Round steel blanks, 35 mm long, stand on a tray's base plate and pass through holes in a thin nest plate above it. Spacers at the four corners hold the two plates apart.

1. The nest plate is 3 mm thick and must hold the blanks upright, yet leave 13 mm of each standing free above it for gripper fingers.
2. At each corner one M6 screw comes up through the base plate, the spacer and the nest plate (6.6 mm hole) into a pin on top. It clamps with up to 8 kN.
3. The screw's axis is 14 mm from the tray's edge; nothing may stand out past that edge.
4. Coolant drips on it, and hands touch it.
5. Eight a cell, 800 a year.

The height follows from the blank: 35 - 13 - 3 = 19 mm between the plates. The nest plate then holds the blank between 19 and 22 mm up, above its centre of mass, so it stands upright.

The piece is turned from 6061-T6 bar, with a 6.6 mm bore that clears the M6 screw. The lower 15 mm is milled to a hexagon, 24 mm across flats, with its corners turned to 27.2 mm. At any angle it stays inside the 14 mm to the tray's edge. The top 4 mm is a round neck of 16 mm.

The neck's end face is the smallest area under the clamp. Less its chamfer and the bore it has 152 mm², so 8 kN gives 53 MPa, well below the alloy's yield. The neck's rim is chamfered for the hands, and the piece is anodised against coolant. The hexagon's chamfers are 2 mm: at 1 mm they would cut only its corners, and leave a sharp edge 7.7 mm long at both ends of each flat. At 2 mm they take 0.4 mm off those edges too.

The model, in CadQuery:

```python
"""Tray spacer."""

from math import cos, radians
import cadquery as cq

CLEAR = {2.5: 2.9, 3: 3.4, 4: 4.5, 5: 5.5, 6: 6.6, 8: 9, 10: 11}
NEST_UP = 19
POST_HEX, POST_HEX_H, POST_NECK, POST_PIN_H = 24, 15, 16, 34

POST_R = POST_HEX / 2 + 1.6  # turned just inside the hexagon's corners
SPACER_PROFILE = [
    (CLEAR[6] / 2, 0),
    (POST_R - 2, 0),
    (POST_R, 2),
    (POST_R, POST_HEX_H - 2),
    (POST_R - 2, POST_HEX_H),
    (POST_NECK / 2, POST_HEX_H),
    (POST_NECK / 2, NEST_UP - 0.3),
    (POST_NECK / 2 - 0.3, NEST_UP),
    (CLEAR[6] / 2, NEST_UP),
]  # the 2 mm chamfers break the flats' edges too

hexagon = cq.Workplane("XY").polygon(6, POST_HEX / cos(radians(30))).extrude(POST_PIN_H)

post = (
    cq.Workplane("XZ")
    .polyline(SPACER_PROFILE)
    .close()
    .revolve(360, (0, 0, 0), (0, 1, 0))
    .intersect(hexagon)
)

result = post
```
